- Job: the face of a 1U cable manager. It carries five plastic cord rings, bolts to a 19-inch rack and blanks the unit against air.
- Datum: middle of the front face.
- Rack: M6 screws at 465.1 ±1.6 mm across and 31.75 mm in height, centred. Outline at most 482.6 (+0/-0.4) × 43.65 mm, coated. Anything behind the posts' fronts passes a 450 mm opening.
- Rings: centred at 0, ±102.5 and ±205 mm across. Each has a flat seat 10 mm wide and 35 mm high, and two pegs, 3.4 mm across and 1.6 mm long, 15 mm above and below centre.
- Ring screws: M3, one at each ring's centre, entering from the front and reaching 3 mm behind the front face. Clamp 420 N.
- Loads: 10 N down on each ring, 35 mm in front; a 20 N rearward push on any ring.
- Mass: under 300 g.
- Indoors, black. 30,000 a year.

A 20 N push on a flat 1.2 mm plate, 465 mm between screws, would bow it by about 30 mm. I fold 12 mm flanges rearward along top and bottom, and the bow drops to about 0.3 mm. They are 420 mm long, so they clear the 450 mm opening, and the ears stay flat.

The material is DC01 steel, 1.2 mm thick, at about 270 g; 1.5 mm would break the mass limit. At 30,000 a year a progressive die pays. It wants a 1.2 mm inside bend radius and a relief at each fold's end against tearing.

The sheet alone holds 2.4 turns of M3, so I draw a 0.7 mm collar to the rear, which makes 3.8. Peg holes are 3.8 mm, because powder coat closes them by about 0.15 mm.

The bare outline, 482.4 × 43.4 mm, leaves room for the coat. The 13 × 7 mm slots sit slightly inward of the rack screws, which leaves 3.2 mm of steel at the ears' ends.

The model, in FreeCAD:

```python
"""Panel. Folded steel channel with two ears. The origin is the middle of the front face."""

import FreeCAD as App
import Part
from FreeCAD import Vector

PANEL_W = 482.4  # the coat brings it to the standard's 482.6, +0/-0.4
PANEL_H = 43.4  # the coat and the folds' scatter bring it to the standard's 43.65 at most
SHEET = 1.2
BEND_R = SHEET
EAR_R = 3
SLOT_L, SLOT_W = 13, 7
SLOT_SPAN, SLOT_RISE = 463, 31.75  # the slots take M6 rack screws 465.1 apart, off their middles
FLANGE_L = 420  # passes the 450 between the posts
FLANGE_D = 12
FOLD = BEND_R + SHEET
FLANGE_CUT = FLANGE_D - FOLD  # the ends are cut at 45 degrees
FLANGE_R = 1
RELIEF_W, RELIEF_D = 1.2, FOLD + 1.2  # keeps the ends of the folds from tearing
COLLAR_H = 0.7  # as high as the metal of the hole gives; the thread strips at five times the screw's clamp
PEG_HOLE = 3.8  # coated, it leaves the pegs less play than the screw has
RINGS, RING_PITCH = 5, 102.5
PEG_SPAN = 30
THREAD = 3
MID = PANEL_H / 2

ORIGIN = Vector(0, 0, 0)
Y_AXIS = Vector(0, 1, 0)
RING_XS = [(i - (RINGS - 1) / 2) * RING_PITCH for i in range(RINGS)]


def slot(length, width):
    """Slot along X, centred on the origin, as deep as the sheet."""
    r = width / 2
    s = length / 2 - r
    outline = [
        Part.LineSegment(Vector(-s, 0, r), Vector(s, 0, r)),
        Part.Arc(Vector(s, 0, r), Vector(s + r, 0, 0), Vector(s, 0, -r)),
        Part.LineSegment(Vector(s, 0, -r), Vector(-s, 0, -r)),
        Part.Arc(Vector(-s, 0, -r), Vector(-s - r, 0, 0), Vector(-s, 0, r)),
    ]
    wire = Part.Wire([curve.toShape() for curve in outline])
    return Part.Face(wire).extrude(Vector(0, SHEET, 0))


# face and ears
face = Part.makeBox(PANEL_W, SHEET, PANEL_H, Vector(-PANEL_W / 2, 0, -MID))
corners = [e for e in face.Edges if abs(e.Length - SHEET) < 1e-6]
face = face.makeFillet(EAR_R, corners)

relief = slot(2 * RELIEF_D, RELIEF_W).rotated(ORIGIN, Y_AXIS, 90)
rack_slot = slot(SLOT_L, SLOT_W)
cuts = []
for side in (-1, 1):
    cuts.append(
        Part.makeBox(FLANGE_L, SHEET, 2 * FOLD, Vector(-FLANGE_L / 2, 0, side * MID - FOLD))
    )
    for end in (-1, 1):
        cuts.append(relief.translated(Vector(end * (FLANGE_L + RELIEF_W) / 2, 0, side * MID)))
        cuts.append(rack_slot.translated(Vector(end * SLOT_SPAN / 2, 0, side * SLOT_RISE / 2)))
    for x in RING_XS:
        cuts.append(
            Part.makeCylinder(PEG_HOLE / 2, SHEET, Vector(x, 0, side * PEG_SPAN / 2), Y_AXIS)
        )
face = face.cut(cuts)

# folds
section = Part.makePlane(FLANGE_L, SHEET, Vector(-FLANGE_L / 2, 0, MID - FOLD))
fold = section.revolve(Vector(0, FOLD, MID - FOLD), Vector(-1, 0, 0), 90)

# flanges
outline = Part.makePolygon(
    [
        Vector(-FLANGE_L / 2, FOLD, MID),
        Vector(FLANGE_L / 2, FOLD, MID),
        Vector(FLANGE_L / 2 - FLANGE_CUT, FLANGE_D, MID),
        Vector(-FLANGE_L / 2 + FLANGE_CUT, FLANGE_D, MID),
        Vector(-FLANGE_L / 2, FOLD, MID),
    ]
)
flange = Part.Face(outline).extrude(Vector(0, 0, -SHEET))
corners = [
    e
    for e in flange.Edges
    if abs(e.Length - SHEET) < 1e-6 and e.CenterOfMass.y > FLANGE_D - 1e-6
]
flange = flange.makeFillet(FLANGE_R, corners)
edge = fold.fuse(flange)

# collars, tapped M3
collars = [
    Part.makeCylinder((THREAD + SHEET) / 2, COLLAR_H, Vector(x, SHEET, 0), Y_AXIS)
    for x in RING_XS
]
threads = [
    Part.makeCylinder(THREAD / 2, SHEET + COLLAR_H, Vector(x, 0, 0), Y_AXIS)
    for x in RING_XS
]

result = face.multiFuse([edge, edge.mirror(ORIGIN, Vector(0, 0, 1))] + collars)
result = result.cut(threads).removeSplitter()
Part.show(result)
```
